Design the spring that shuts an artificial hand. It sits round a fixed anchor of 25 mm diameter, between a pulley below and a frame cheek 21.5 mm above the pulley's top face; a lug on the fingers, which swings past, limits the room to 17 mm from the axis. With the hand shut it must turn the pulley with at least 350 N mm, and after a further 127 degrees with no more than 750. It works about 110,000 times between services, greased, under a glove.

Each end is held along a straight line 7 mm off the axis: on the pulley by two pegs 10.5 mm apart along that line, on the anchor by a flat and a lip. The anchor can be turned at assembly to wind the spring up. Yearly need: 200.

Two torques 127 degrees apart call for a soft spring wound up well beforehand. With 8.5 turns of 1.8 mm wire at 31 mm mean diameter the rate is 206,000 x 1.8⁴ / (64 x 31 x 8.5) = 128 N mm per radian. Wound 175 degrees, it gives 390 N mm shut and 675 open.

The coil then sees about 1,230 MPa with its curvature counted, and the tighter 7 mm bends at its ends about 1,300. That is high for 110,000 strokes, so life must be tested; the coiler stress-relieves the spring.

Wound up in the shut hand, the coil is 32.8 mm outside and 20.9 mm high, within the room; free, it has about 8 turns at 33 mm, and at 34.7 mm outside the slack coil can touch the fingers' lug until it is wound. Opening winds it tighter, to about 29.8 mm mean, which leaves 1.5 mm round the anchor. A pitch of 2.25 mm keeps the turns 0.45 mm apart, so they do not rub.

Each end turns inward through a 7 mm radius into a straight tang, 16 mm long at the pulley and 14.5 mm at the anchor. The pegs take the torque as a couple of 675 / 10.5 = 64 N.

CAD program (FreeCAD, mm):

```python
"""Closing spring, drawn wound up in the shut hand. z is its axis, and z = 0 the wire's middle where the coil starts, 1.1 mm above the pulley's top face."""

import math
import FreeCAD as App
import Part
from FreeCAD import Vector

COIL_D, COIL_WIRE, COIL_PITCH, COIL_TURNS, COIL_START = 31, 1.8, 2.25, 8.5, 110
TANG_R = 7
TANG_LENGTHS = (16, 14.5)


def rod_along(path, d):
    start = path[0].Vertexes[0].Point
    direction = path[0].Vertexes[1].Point - start
    profile = Part.Wire(Part.makeCircle(d / 2, start, direction))
    return Part.Wire(path).makePipeShell([profile], True, False)


def tang_points(turns, way, length):
    """The coil's end, the knee's middle and end, and the tang's tip."""
    a = math.radians(COIL_START + 360 * turns)
    p = Vector(COIL_D / 2 * math.cos(a), COIL_D / 2 * math.sin(a), COIL_PITCH * turns)
    along = Vector(-math.sin(a), math.cos(a), COIL_PITCH / (math.pi * COIL_D)).normalize() * way
    inward = Vector(-math.cos(a), -math.sin(a), 0)
    middle = p + inward * TANG_R + (along - inward) * (TANG_R / math.sqrt(2))
    knee = p + (inward + along) * TANG_R
    return [p, middle, knee, knee + inward * length]


def coil_path():
    """The closing spring's wire: the coil, with the knee and the tang at the pulley and at the anchor."""
    p, middle, knee, tip = tang_points(0, -1, TANG_LENGTHS[0])
    edges = [Part.LineSegment(tip, knee).toShape(), Part.Arc(knee, middle, p).toShape()]

    # the coil, in quarter turns
    quarter = Part.makeHelix(COIL_PITCH, COIL_PITCH / 4, COIL_D / 2)
    for k in range(round(4 * COIL_TURNS)):
        piece = quarter.rotated(Vector(0, 0, 0), Vector(0, 0, 1), COIL_START + 90 * k)
        edges += piece.translated(Vector(0, 0, k * COIL_PITCH / 4)).Edges

    p, middle, knee, tip = tang_points(COIL_TURNS, 1, TANG_LENGTHS[1])
    edges += [Part.Arc(p, middle, knee).toShape(), Part.LineSegment(knee, tip).toShape()]
    return edges


result = rod_along(coil_path(), COIL_WIRE)
Part.show(result)
```
